- Holds the lower end of a return spring on the crossbar of a workshop press.
- Datum: the crossbar's top face, on the spring's axis.
- Spring: 3.8 mm wire with an open end loop, 20 mm across inside. The lowest point of the loop, at the wire's centre, is 39.3 mm above the datum.
- Crossbar: a 6.6 mm hole on the axis. Its lower seat is 4.5 mm below the datum and is reached from below through a 16 mm bore.
- Pull: straight up, 120 N at rest and 460 N at full travel, 20 jobs a day for ten years, without loosening.
- The spring must come off for service.
- The surroundings are damp. We need 6,000 a year.

The spring pulls on the axis of the hole, so the hook's crown should stand right above its thread. I bend the shank 20 degrees to one side and bring the hook back over it. The spring then puts no bending into the thread.

The bend itself sits 9.5 mm off the axis: 460 N x 9.5 mm / 14.6 mm³ = 299 MPa. On the inside of so tight a bend it is 1.26 times that, 377 MPa, and with 21 MPa of pull 398 MPa. Mild steel would yield. 23MnB4 wire, hardened to class 8.8 after bending, yields at about 640 MPa.

The wire is 5.3 mm, the size from which an M6 thread can be rolled. The thread is 16 mm long and ends 17 mm below the crossbar's top, enough for a washer and a lock nut under the seat. The hook's free leg runs down and stands on the crossbar, so the height is fixed. Run the nut up only until the leg touches, and don't tighten it further: the leg stands 19 mm across from the bend, and every 100 N of clamping would add 100 N x 19 mm / 14.6 mm³ x 1.26 = 164 MPa there. The lock nut's nylon ring keeps it from loosening without clamping. Between the legs 13.7 mm is open for the spring's wire. Zinc plating keeps off rust.

The model, in CadQuery:

```python
"""Hook bolt. The shank lies on z, under the crown of the hook; z = 0 is the top of the crossbar, on which the free leg stands."""

from math import cos, radians, sin, tan
import cadquery as cq

UPRIGHT_L = 1200
FOOT_T = 3
HEIGHT = FOOT_T + UPRIGHT_L
BEAM_H = 80
BRACKET_H = 86
DOUBLER_T = 5
PAD_T = 10
EYE_R = 10.5
EYE_WIRE = 6
EYE_FLAT = 0.5  # ground over the butt, where it lies on the beam
BEAM_Z = HEIGHT - BRACKET_H / 2
BEAM_UNDER = BEAM_Z - BEAM_H / 2
PAD_Z = BEAM_UNDER - DOUBLER_T - PAD_T
EYE_Z = BEAM_UNDER - EYE_R - EYE_WIRE / 2 + EYE_FLAT
JACK_H = 227  # base to saddle, as it stands
SPRING_WIRE = 3.8
SPRING_PITCH = 4.5
SPRING_TURNS = 29.75
SPRING_LOOP_R = 12
HOOK_WIRE, HOOK_THREAD, HOOK_THREAD_L = 5.3, 6, 16  # M6, rolled
HOOK_R, HOOK_JOG = 9.5, 20  # jog in degrees
HOOK_BELOW = 17
BAR_TOP = PAD_Z - JACK_H
COIL_L = SPRING_PITCH * SPRING_TURNS
SPRING_L = COIL_L + SPRING_PITCH / 2 + 4 * SPRING_LOOP_R  # crown to crown, on the wire's centre line
SPRING_TOP = EYE_Z - EYE_R + (EYE_WIRE + SPRING_WIRE) / 2
HOOK_CROWN = SPRING_TOP - SPRING_L + (SPRING_WIRE + HOOK_WIRE) / 2

centre, jog, end = HOOK_CROWN - BAR_TOP - HOOK_R, radians(HOOK_JOG), -HOOK_BELOW
corner = centre - HOOK_R / sin(jog)  # where the shank's line meets the jog's
setback = HOOK_R * tan(jog / 2)  # from the corner to the ends of its bend

path = (
    cq.Workplane("XZ")
    .moveTo(0, end + HOOK_THREAD_L)
    .lineTo(0, corner - setback)
    .tangentArcPoint((-setback * sin(jog), corner + setback * cos(jog)), relative=False)
    .lineTo(-HOOK_R * cos(jog), centre - HOOK_R * sin(jog))
    .threePointArc((0, centre + HOOK_R), (HOOK_R, centre))
    .lineTo(HOOK_R, 0)
)
thread = cq.Workplane("XY", origin=(0, 0, end)).circle(HOOK_THREAD / 2).extrude(HOOK_THREAD_L)
hook = (
    cq.Workplane("XY", origin=(0, 0, end + HOOK_THREAD_L))
    .circle(HOOK_WIRE / 2)
    .sweep(path)
    .union(thread)
)

result = hook
```
